- One of two forks of a pallet truck whose support legs lie inside the lowered forks.
- Datum: the heel, the fork's middle and its top face, which is 85 mm above the floor when lowered.
- The pallet's deck is 95 mm above the floor; the way between its feet is 370 mm wide. Reach 1,150 mm.
- Leg: 128 mm wide, its top 9 mm below the fork's. Its tyres, 70 mm wide, stand 436 and 540 mm from the heel and can rise level with the fork's top.
- Two 15.9 mm stiffening plates, 46 mm high, run inside from the heel to 700 mm. Over the last 200 mm their lower edges rise, to leave 15 mm at the end.
- A sensor 985 mm out looks forward, 36 mm below the top.
- A 12.7 mm cable tube enters the side facing the truck's middle at 30 degrees, 737 to 781 mm out, 46 mm below the top.
- Load: 6.87 kN, centred 600 mm out.
- 600 a year.

The fork must straddle a leg and two stiffeners, so it is a channel open below: 6.35 mm S355, laser cut and bent, 180 mm wide and 70 mm high. That leaves 3.7 mm beside the leg and 2.6 mm over it.

A 164 x 78 mm window lets the tyres through. They only poke up with their crowns, so it can be shorter than the two wheels.

Beyond 700 mm the channel works alone. With half the load resting 1,000 mm out, the cable slot is weakest: 3.43 kN x 263 mm on 12.5 cm3, about 72 MPa.

The last 140 mm has no flanges. It narrows and bends down by 10 degrees, so the tip enters 21 mm lower, and the sensor still sees out beneath it. The flanges taper toward the front. The slot for the cable tube goes through both flanges, so one fork fits either side.

The model, in build123d:

```python
"""Fork."""

import math
from functools import cache
from build123d import *

T6 = 6.35
PX = (1, 0, 0)
NY = (0, -1, 0)
DOWN = (0, 0, -1)
ADD, CUT = Mode.ADD, Mode.SUBTRACT
ROLLER_W = 70
ROCKER_X = -488
FORK_L = 1150
FORK_W = 180
FORK_H = 70
FORK_R = 15
FORK_NOSE = 140
NOSE_HALF, NOSE_FLAT, NOSE_ANGLE = 60, 20, 10  # the tip drops 21
NOSE_L = (FORK_NOSE - NOSE_FLAT) / math.cos(math.radians(NOSE_ANGLE)) - (FORK_R + T6) * math.tan(math.radians(NOSE_ANGLE))
TYRE_WINDOW = (ROCKER_X - 82, ROCKER_X + 82, ROLLER_W / 2 + 4)
DUCT_L = 735
DUCT_DROP = 46
DUCT_SLOT = (-DUCT_L - 46, -DUCT_L - 2)


def outline(points, plane=Plane.XY):
    """A sketch through corners (u, v), or (u, v, radius) where they are rounded."""
    with BuildSketch(plane) as sketch:
        turning = sum(a[0] * b[1] - a[1] * b[0] for a, b in zip(points, [*points[1:], points[0]]))
        Polygon(*[p[:2] for p in points][:: 1 if turning > 0 else -1], align=None)
        for u, v, radius in (p for p in points if len(p) == 3):
            fillet(sketch.vertices().sort_by_distance((u, v, 0))[0], radius)
    return sketch.sketch


def oblong(u0, u1, v0, v1, radius=0, plane=Plane.XY):
    return outline([(u, v, radius) if radius else (u, v) for u, v in ((u0, v0), (u1, v0), (u1, v1), (u0, v1))], plane)


def mirrored(points):
    """An outline's half, completed across v = 0."""
    return [*points, *[(p[0], -p[1], *p[2:]) for p in reversed(points)]]


def paired(points):
    """An outline's half, completed across u = 0."""
    return [*points, *[(-p[0], *p[1:]) for p in reversed(points)]]


def block(xs, ys, zs, mode=ADD):
    with Locations((min(xs), min(ys), min(zs))):
        Box(abs(xs[1] - xs[0]), abs(ys[1] - ys[0]), abs(zs[1] - zs[0]), align=Align.MIN, mode=mode)


def fork_channel():
    """A fork up to the bend of its nose. Its top face is z = 0."""
    half, end = FORK_W / 2, FORK_NOSE - FORK_L
    extrude(outline(paired([(half - T6, -T6, FORK_R), (half - T6, -FORK_H), (half, -FORK_H), (half, 0, FORK_R + T6)]), Plane.YZ.offset(end)), -end, dir=PX)
    block((end - NOSE_FLAT, end), (-NOSE_HALF, NOSE_HALF), (-T6, 0))
    extrude(oblong(TYRE_WINDOW[0], TYRE_WINDOW[1], -TYRE_WINDOW[2], TYRE_WINDOW[2], 15), T6, dir=DOWN, mode=CUT)
    extrude(outline([(end, -FORK_H), (end + 120, -FORK_H), (end, -FORK_H + 30)], Plane.XZ), half, both=True, mode=CUT)
    extrude(oblong(*DUCT_SLOT, -DUCT_DROP - 7, -DUCT_DROP + 7, 4, Plane.XZ), half, both=True, mode=CUT)


def fork_nose(plane):
    """The tapered blade; it runs along the plane's -x, and lies under it."""
    extrude(outline(mirrored([(0, NOSE_HALF), (-NOSE_L, 35, 20)]), plane), T6, dir=-plane.z_dir)


@cache
def make_fork():
    start = FORK_NOSE - NOSE_FLAT - FORK_L
    bend = Axis((start, 0, -FORK_R - T6), NY)
    with BuildPart() as fork:
        fork_channel()
        revolve(oblong(-NOSE_HALF, NOSE_HALF, -T6, 0, 0, Plane.YZ.offset(start)), bend, NOSE_ANGLE)
        fork_nose(Plane(Pos(bend.position) * Rot(0, -NOSE_ANGLE, 0) * Pos(0, 0, FORK_R + T6)))
    return fork.part


result = make_fork()
```
